Inside a battery cell, this part keeps lid, poles and electrode rolls apart. Datum: centre of the lid's flat underside, x lengthwise.
- Case bore 171.8 × 69.9 mm; a plastic bag is heat welded to the part's sides.
- Roll tops lie 9 mm below datum and must be held down at both ends. Connectors, tabs and tapes fill x = ±29 to ±77 mm, from 3.7 mm down.
- Poles at x = ±61.5 mm: Ø29 flanges press up with 700 N and must stop 1.2 mm below datum. Each carries a seal ring, Ø24.7 when squeezed, which test helium must reach.
- Central vent, 31.4 mm across the cell × 19.4 mm: keep the rolls away and pass gas through at least 282 mm².
- Filling hole at x = −21 mm, in a boss Ø9 × 1.4 mm; its plug ends 2.9 mm down. The jet must not hit the rolls.
- Electrolyte, up to 55 °C; 10 million a year.

PP resists the electrolyte, insulates and welds to the bag. The flanges' stop fixes the plate at 1.2 mm, and I keep that wall for feet, bridge and basket so that they mould evenly.

Hollow feet at both ends reach down 9 mm and hold the rolls. Sixteen Ø2.5 mm holes drain them. Round each pole a Ø25.7 mm opening leaves room for the ring. The land outside it takes 700 N over about 118 mm², 5.9 MPa. Crossed grooves, 0.2 mm deep, let helium in, and a low rim centres the flange.

Under the vent a bridge 6.5 mm deep stays 2.5 mm clear of the rolls. Ten 4 mm slots cut its floor and both walls, and the walls alone pass about 320 mm². A basket under the filling hole has a closed middle that breaks the jet, and six windows let the liquid out.

All slots and windows run through the floor, so the mould needs no slides. Draft is 1° on the feet and 3° on bridge and basket.

CAD program (CadQuery, mm):

```python
"""Lower insulator."""

import math

import cadquery as cq

POLE_PITCH = 123
POLE_X = POLE_PITCH / 2
PLAY = 0.1
VENT_L = 31.4
VENT_W = 19.4
FILL_X = -21
TRAY_W, TRAY_D, TRAY_R, TRAY_T = 170, 68, 2.4, 1.2
PLATE_INSET, TRAY_DRAFT, SHUT_OFF_DRAFT = 0.8, 1, 3
END_W, END_H, TROUGH_R = 6.5, 9, 1.5
END_PITCH = TRAY_W - END_W
BRIDGE_W, BRIDGE_H = 13, 6.5  # bridge and basket stand clear of the rolls
BASKET_D, SPRAY_W, SPRAYS = 13, 3, 6
GAS_W, GAS_PITCH, GAS_SLOTS, DRAIN_D, DRAIN_PITCH = 4, 6, 10, 2.5, 8
SEAL_ROOM_D, RIM_BORE, RIM_H, GROOVE_W, GROOVE_H = 25.7, 29.6, 0.8, 1, 0.2


def foot_plan(inset):
    return (
        cq.Sketch()
        .rect(END_W - 2 * inset, TRAY_D - 2 * inset)
        .vertices()
        .fillet(TRAY_R - inset)
        .reset()
    )


def bridge_plan(inset):
    """Bridge across the tray, widened in the middle by the vent oval."""
    x, y = BRIDGE_W / 2 - inset, TRAY_D / 2 - inset
    corner_r, knee_r = TRAY_R - inset, TRAY_R + inset
    oval_r = VENT_W / 2 + TRAY_T - inset
    oval_y = (VENT_L - VENT_W) / 2
    knee_x = x + knee_r
    knee_y = oval_y + math.sqrt((oval_r + knee_r) ** 2 - knee_x**2)
    sweep = math.degrees(math.atan2(knee_y - oval_y, knee_x))

    plan = cq.Sketch()
    for s, turn in ((1, 0), (-1, 180)):  # right side, then left side
        plan = (
            plan.arc((s * (x - corner_r), s * (corner_r - y)), corner_r, turn + 270, 90)
            .segment((s * x, s * (corner_r - y)), (s * x, -s * knee_y))
            .arc((s * knee_x, -s * knee_y), knee_r, turn + 180, -sweep)
            .arc((0, -s * oval_y), oval_r, turn - sweep, sweep)
            .segment((s * oval_r, -s * oval_y), (s * oval_r, s * oval_y))
            .arc((0, s * oval_y), oval_r, turn, sweep)
            .arc((s * knee_x, s * knee_y), knee_r, turn + 180 + sweep, -sweep)
            .segment((s * x, s * knee_y), (s * x, s * (y - corner_r)))
            .arc((s * (x - corner_r), s * (y - corner_r)), corner_r, turn, 90)
            .segment((s * (x - corner_r), s * y), (s * (corner_r - x), s * y))
        )
    return plan.assemble()


def basket_plan(inset):
    return cq.Sketch().circle(BASKET_D / 2 - inset)


def trough(plan, depth, lean, inset):
    """One drafted trough below z = 0, rounded along its floor."""
    height = depth - inset
    floor = plan(inset + height * math.tan(math.radians(lean)))
    return (
        cq.Workplane("XY")
        .placeSketch(plan(inset), floor.moved(cq.Location(cq.Vector(0, 0, -height))))
        .loft(ruled=True)
        .faces("<Z")
        .edges()
        .fillet(TROUGH_R - inset)
    )


def troughs(inset=0):
    """End feet, vent bridge and fill basket of the lower insulator; set in by a wall, their hollows."""
    foot = trough(foot_plan, END_H, TRAY_DRAFT, inset)
    basket = trough(basket_plan, BRIDGE_H, SHUT_OFF_DRAFT, inset)
    return (
        trough(bridge_plan, BRIDGE_H, SHUT_OFF_DRAFT, inset)
        .union(basket.translate((FILL_X, 0, 0)))
        .union(foot.translate((-END_PITCH / 2, 0, 0)))
        .union(foot.translate((END_PITCH / 2, 0, 0)))
    )


tray = (
    cq.Workplane("XY")
    .box(TRAY_W - 2 * PLATE_INSET, TRAY_D - 2 * PLATE_INSET, TRAY_T, centered=(True, True, False))
    .translate((0, 0, -TRAY_T))
    .edges("|Z")
    .fillet(TRAY_R - PLATE_INSET)
    .union(troughs())
    .cut(troughs(TRAY_T))
)

poles = [(-POLE_X, 0), (POLE_X, 0)]
under = cq.Workplane("XY", origin=(0, 0, -TRAY_T))
rims = (
    under.pushPoints(poles)
    .circle(RIM_BORE / 2 + RIM_H)
    .circle(RIM_BORE / 2)
    .extrude(-RIM_H)
)
tray = tray.union(rims)

# grooves let test helium reach the seal
groove_l = RIM_BORE - 2 * PLAY
for length, width in ((groove_l, GROOVE_W), (GROOVE_W, groove_l)):
    tray = tray.cut(under.pushPoints(poles).rect(length, width).extrude(GROOVE_H))

seal_rooms = cq.Workplane("XY").pushPoints(poles).circle(SEAL_ROOM_D / 2).extrude(-END_H)
drains = (
    cq.Workplane("XY")
    .rarray(END_PITCH, DRAIN_PITCH, 2, 8)
    .circle(DRAIN_D / 2)
    .extrude(-END_H)
)
tray = tray.cut(seal_rooms).cut(drains)

# windows open bridge and basket sideways to the head space
gas_slots = (
    cq.Workplane("XY", origin=(0, 0, -BRIDGE_H))
    .rarray(1, GAS_PITCH, 1, GAS_SLOTS)
    .rect(VENT_W + 4 * TRAY_T, GAS_W)
    .extrude(BRIDGE_H - TRAY_T, taper=TRAY_DRAFT)
)
sprays = (
    cq.Workplane("XY", origin=(FILL_X, 0, -BRIDGE_H))
    .polarArray(BASKET_D / 2 - TRAY_T, 0, 360, SPRAYS)
    .rect(SPRAY_W, SPRAY_W)
    .extrude(BRIDGE_H - TRAY_T, taper=TRAY_DRAFT)
)
tray = tray.cut(gas_slots).cut(sprays)

result = tray
```
